A robot platform stands on four outriggers, each a 120 mm square tube with 6 mm walls, welded square onto the outside of a diagonal corner wall. Bending in the tube would buckle that 8 mm wall. Design the piece behind it that takes the force of one tube flange into the two neighbouring walls.

Datum is the diagonal wall's inner face, on the tube's centre line. That face is 156.4 mm wide. The neighbouring walls leave its ends at 135° inside corners, one a bend of 12 mm inside radius, the other a welded butt joint with a run inside. The tube's flanges lie 57 mm above and below its centre.

A foot load of 8.5 kN, 533 mm out, puts 40 kN into each flange, pushing or pulling. Two pieces per outrigger: 8,000 a year. Walls and tubes are mild steel, and the platform is painted as one.

Each flange's 40 kN should carry straight on in its own plane, so the piece is a flat plate level with the flange. I cut it by laser from 8 mm S235, the walls' own thickness. Over the tube's 120 mm width the stress is 40,000 / (120 × 8) = 42 MPa.

The outline is a trapezium. Its short edge, 156.4 mm between the theoretical corners, lies on the diagonal wall. Its sides run back at 45° along the neighbouring walls to a depth of 85 mm, where the plate is 326 mm wide before rounding.

The two back corners have a 13 mm radius. At the front the same radius would just clear the 12 mm bend on one side, but not the weld run on the other: it would leave only 13 × (1 / cos 22.5° − 1) = 1.1 mm in the corner, and a run with a 3 mm throat would hold the plate off the walls. So both front corners are straight cuts that start 12 mm back along each edge. These leave 12 × sin 22.5° = 4.6 mm for the run, a front edge of 132 mm, still wider than the tube, and about 77 mm of straight edge on each neighbouring wall for welding. The plate is symmetric, so it fits every corner either way up.

CAD program (build123d, mm):

```python
"""Corner plate. x = 0 is the diagonal wall's inner face, with the tube toward +x; z = 0 is the plate's underside, not the tube's centre line."""

from collections import namedtuple
from build123d import *

ONE = [(0, 0)]
Metric = namedtuple("Metric", "pitch clear sink head key")
M = {3: Metric(0.5, 3.4, 6.5, 5.5, 2.5), 4: Metric(0.7, 4.5, 8, 7, 3), 5: Metric(0.8, 5.5, 10, 8.5, 4), 6: Metric(1, 6.6, 11, 10, 5),
     8: Metric(1.25, 9, 14, 13, 6), 10: Metric(1.5, 11, 18, 16, 8), 12: Metric(1.75, 13.5, 20, 18, 10), 16: Metric(2, 17.5, 26, 24, 14),
     20: Metric(2.5, 22, 44, 30, 17), 18: Metric(1.5, 19, 24, 23, 8), 25: Metric(1.5, 26, 36, 30, 0)}
WALL_T = 8
LOW = (Align.CENTER, Align.CENTER, Align.MIN)
CUT = Mode.SUBTRACT


def outline(points, radius=0, plane=Plane.XY):
    if sum(a[0] * b[1] - a[1] * b[0] for a, b in zip(points, points[1:] + points[:1])) < 0:
        points = points[::-1]
    with BuildSketch(plane) as sketch:
        Polygon(*points, align=None)
        if radius:
            fillet(sketch.vertices(), radius)
    return sketch.sketch


def rod(d, z0, z1, at=Pos(), mode=Mode.ADD, spots=ONE):
    with Locations(*[at * Pos(x, y, min(z0, z1)) for x, y in spots]):
        Cylinder(d / 2, abs(z1 - z0), align=LOW, mode=mode)


def drill(patterns):
    """Cuts hole patterns; a tapped hole is drilled two pitches deeper than its thread."""
    cutters = []
    for h in patterns:
        with BuildPart(mode=Mode.PRIVATE) as cutter:
            rod(h.d, 0, h.depth if h.kind == "sink" else -h.depth)
            if h.kind == "tap":
                rod(core_d(h.d), 0, -h.depth - 2 * M[h.d].pitch)
        cutters += [h.face * Pos(*spot) * cutter.part for spot in h.spots]
    if cutters:
        add(cutters, mode=CUT, clean=False)


def core_d(screw):
    return {8: 6.8, 12: 10.2}.get(screw, screw - M[screw].pitch)


def plate(points, t, radius=0, holes=()):
    with BuildPart() as part:
        extrude(outline(points, radius), t)
        drill(holes)
    return part.part


CORNER_HALF, CORNER_DEPTH = 78.2, 85  # plates behind the wall carry the outriggers' flanges into the long and end walls
CORNER_CUT = 12  # back along both edges of a front corner, to clear the weld run inside the walls' butt joint

wide = CORNER_HALF + CORNER_DEPTH
reach = CORNER_CUT / 2 ** 0.5  # of the cut along x and y, on a side that runs back at 45 degrees
half = [(0, CORNER_HALF - CORNER_CUT), (-reach, CORNER_HALF + reach), (-CORNER_DEPTH, wide)]

with BuildPart() as part:
    add(plate([(x, s * y) for s in (-1, 1) for x, y in half[::-s]], WALL_T))
    fillet(part.edges().filter_by(Axis.Z).group_by(Axis.X)[0], 13)  # the back corners only

result = part.part
```
